The last stretch of a cart's load deck, at each end, is a part of its own. Datum: the deck's centre line and its top face.

It continues a main deck plate that is 1,300 wide, leaving a 3 mm seam, and runs 338.5 to the deck's end. There a 20 thick nosing, 1,300 wide and 65 deep, closes it; top and sides must meet flush.

Underneath, the deck's hollow sections touch it from x 0 to 150 and from 460 to 610 on both sides, with their tops 10 below the deck's top face. They end 80 short of the deck's end, against a 20 thick cross plate of the same height. Loads with flat undersides press on it with up to 0.15 N/mm². People step on it, and edges get knocked by slings.

Outdoors in effect: dripping water and hosing. 40 a year.

Between the sections the plate spans 310 without support. A strip 1 mm wide sees 0.15 x 310² / 8 = 1,800 N mm, which in 10 mm plate is 108 MPa. S235 carries that, and 10 is also the height left above the sections.

The side edges overhang the outer sections by 40 and take the knocks. I fold them down by 65, the nosing's depth, instead of welding on a strip. The lip stiffens the edge, and there is no seam along it for water to get into.

The blank is laser-cut and folded twice on the press brake. The inner radius is 12, a little more than the thickness, which mild steel takes without cracking. The outside then has a 22 radius that is kind to slings, and the nosing's upper corners can be rounded to match.

The part in FreeCAD (millimetres):

```python
"""Deck end plate, drawn upside down: its top face lies on z = 0 and the side lips rise from it. y runs from the seam to the deck's end."""

import FreeCAD as App
import Part
from FreeCAD import Vector

HALF_W = 650
BEAM_HALF = 2230
DECK_T, DECK_R, DECK_EDGE, DECK_SEAM_Y, DECK_GAP = 10, 12, 65, 1890, 3

DECK_PROFILE = [(-HALF_W, DECK_EDGE), (-HALF_W, 0), (HALF_W, 0), (HALF_W, DECK_EDGE)]
DECK_END_Y = (DECK_SEAM_Y + DECK_GAP / 2, BEAM_HALF)


def fillet_bends(shape, x, z, radius):
    """Round the two edges along y at -x and x, at height z."""
    edges = [
        e for e in shape.Edges
        if abs(abs(e.CenterOfMass.x) - x) < 1e-3 and abs(e.CenterOfMass.z - z) < 1e-3
    ]
    return shape.makeFillet(radius, edges)


def make_deck_end_plate():
    inner_w = HALF_W - DECK_T
    over = [(inner_w, DECK_EDGE), (inner_w, DECK_T), (-inner_w, DECK_T), (-inner_w, DECK_EDGE)]
    points = [Vector(x, 0, z) for x, z in DECK_PROFILE + over]
    profile = Part.Face(Part.makePolygon(points + points[:1]))
    plate = profile.extrude(Vector(0, DECK_END_Y[1] - DECK_END_Y[0], 0))
    plate = fillet_bends(plate, HALF_W, 0, DECK_R + DECK_T)
    return fillet_bends(plate, inner_w, DECK_T, DECK_R)


result = make_deck_end_plate()
Part.show(result)
```
